On the 3 mm steel spindle that drives a toy's wheels, and is knurled where parts are pressed on, this piece takes power from one gear and hands part of it to another; heights run from the lower end of the first gear's teeth (mm). The first has 12 teeth of module 0.5, a shift of +0.3, stands 15 away and reaches up to 6.9; it must be geared down 4:1. The second has 60 teeth of module 0.5 without shift, stands 21 away, lies from 2.5 to 4.5 and must turn at 0.4 of the spindle's speed. The spindle turns at 168 rpm with 11 mN m, or 59 at stall, in a room 26.4 across, with a floor 0.3 below and another wheel 5.7 above. Both mating gears are PA6, and 200,000 sets are built a year.

Both ratios follow from the neighbours: 48 teeth for the first gear and 24 for the second. Moulding both rings in one piece of acetal keeps them in line and needs one press fit, and acetal runs well against PA6.

The 48-tooth ring has a shift of −0.3, to match its partner's +0.3 at 15 mm. It is 2 mm thick and must stay low, since the 60-tooth gear overlaps it in plan. That leaves 0.5 mm between them. At stall its teeth carry 59 mN m / 12 mm = 4.9 N.

The 24-tooth ring rises to 5.2 mm, past the top of its partner and 0.5 mm short of the wheel above. Solid, it would be a thick lump that sinks and spoils the teeth. A round pocket leaves a rim of about 1.1 mm under the teeth and a separate hub of 5.8 mm.

The hub grips the spindle's knurl over 5.1 mm, past a lead-in of 0.3 mm, with a bore of 2.95 mm. It stands 0.2 mm below the teeth, so that only the hub can rub on the floor.

CAD program (CadQuery, mm):

```python
"""Spindle gear."""

from math import acos, cos, pi, radians, sin, tan
import cadquery as cq

RIB_DRAFT = 0.6
MODULE, PRESSURE_ANGLE, SHIFT, BACKLASH = 0.5, 20, 0.3, 0.05
SPINDLE_Z = 48
DRIVER_Z = 24
SPINDLE_D = 3
PRESS = -0.05
FACE_W = 2
THRUST_H = 0.2
SPINDLE_GEAR_L = 5.2


def teeth(count, shift=0.0):
    """An involute wheel with a tooth on +x."""
    alpha, pitch = radians(PRESSURE_ANGLE), MODULE * count / 2
    base, root, tip = pitch * cos(alpha), pitch - MODULE * (1.25 - shift), pitch + MODULE * (1 + shift - 0.1 * (shift > 0))
    involute = lambda angle: tan(angle) - angle
    half = lambda r: (pi / 2 + 2 * shift * tan(alpha) - BACKLASH / MODULE) / count + involute(alpha) - involute(acos(min(base / r, 1)))
    polar = lambda r, angle: (r * cos(angle), r * sin(angle))
    step = 2 * pi / count
    wheel = cq.Workplane("XY").moveTo(*polar(root, -half(root)))
    for i in range(count):
        at = lambda r, way: polar(r, i * step + way * half(r))
        wheel = (
            wheel.lineTo(*at(base, -1))
            .threePointArc(at((base + tip) / 2, -1), at(tip, -1))
            .lineTo(*at(tip, 1))
            .threePointArc(at((base + tip) / 2, 1), at(base, 1))
            .lineTo(*at(root, 1))
            .threePointArc(polar(root, (i + 0.5) * step), polar(root, (i + 1) * step - half(root)))
        )
    return wheel.close()


def bore(d, z0, z1):
    """A bore on the z axis with a lead-in where it starts."""
    lead = 0.3
    return (
        cq.Workplane("XZ")
        .polyline([(0, z0), (d / 2 + lead * tan(radians(40)), z0), (d / 2, z0 + lead), (d / 2, z1), (0, z1)])
        .close()
        .revolve(360, (0, 0), (0, 1))
    )


hub, rim = SPINDLE_D + 2.8, MODULE * DRIVER_Z - 3.6
depth = SPINDLE_GEAR_L - FACE_W
pocket = cq.Solid.makeCone(rim / 2, rim / 2 + depth * tan(radians(RIB_DRAFT)), depth, cq.Vector(0, 0, FACE_W))

result = (
    teeth(SPINDLE_Z, -SHIFT)
    .extrude(FACE_W)
    .union(teeth(DRIVER_Z).extrude(SPINDLE_GEAR_L))
    .cut(cq.Workplane(obj=pocket))
    .union(cq.Workplane("XY", origin=(0, 0, -THRUST_H)).circle(hub / 2).extrude(SPINDLE_GEAR_L + THRUST_H))
    .cut(bore(SPINDLE_D + PRESS, -THRUST_H, SPINDLE_GEAR_L))
)
```
